- In an oil compensator, a spring pushes this piston against a rolling diaphragm and keeps the oil 0.4 bar above the sea.
- Datum: the piston's oil-side face when the compensator is two thirds full.
- The diaphragm is made for a Ø78 piston in a Ø90 bore. Its fold rolls along the piston's side, up to 63 mm behind the face. An M6 screw fixes its centre and goes 15.5 mm into the piston.
- The spring is Ø60, widening as it closes. It gives 230 N when 92 mm long, and stands on a seat 117 mm behind the datum.
- Travel: 60 mm toward the oil and 30 mm back, where the piston must stop against the sleeve's floor, 113 mm behind the datum.
- Oil on one side, seawater on the other; neither may pass.
- 18 a year.

The spring fixes the crown. It is 92 mm long on a seat 117 mm back, so it must bear 25 mm behind the face. A 25 mm crown also lets the M6 hole stop at 19 mm, so no oil can follow the screw to the sea.

The stop fixes the skirt. The floor is 113 mm back and the travel 30 mm, so the skirt is 83 mm long and lands there by itself. That also covers the 63 mm over which the diaphragm rolls.

Inside, a Ø62 bore guides the spring and leaves it 2 mm to widen. The wall is then 8 mm, ample for 230 N.

I turn it from acetal, which doesn't corrode in seawater and gives the rubber a smooth surface. The crown's edge has a 2 mm chamfer where the diaphragm bends over it.

The model, in OpenSCAD:

```openscad
// Compensator piston.

$fn = 96;
eps = 0.01;

PISTON_D = 78;
PISTON_CROWN = 25;
PISTON_SKIRT = 83;
COMP_SPRING_OD = 60;
SPRING_SEAT = COMP_SPRING_OD + 2;  // the coils widen as they close

CROWN_CHAMFER = 2;
SKIRT_CHAMFER = 1;
HOLE_D = 6;
HOLE_DEPTH = 19;

// The half section of the piston, through (radius, z).
module section() {
    r = PISTON_D / 2;
    polygon([
        [0, 0],
        [r - CROWN_CHAMFER, 0],
        [r, -CROWN_CHAMFER],
        [r, -PISTON_SKIRT + SKIRT_CHAMFER],
        [r - SKIRT_CHAMFER, -PISTON_SKIRT],
        [SPRING_SEAT / 2, -PISTON_SKIRT],
        [SPRING_SEAT / 2, -PISTON_CROWN],
        [0, -PISTON_CROWN]
    ]);
}

module piston() {
    difference() {
        rotate_extrude() section();
        translate([0, 0, -HOLE_DEPTH])
            cylinder(d = HOLE_D, h = HOLE_DEPTH + eps);
    }
}

piston();
```
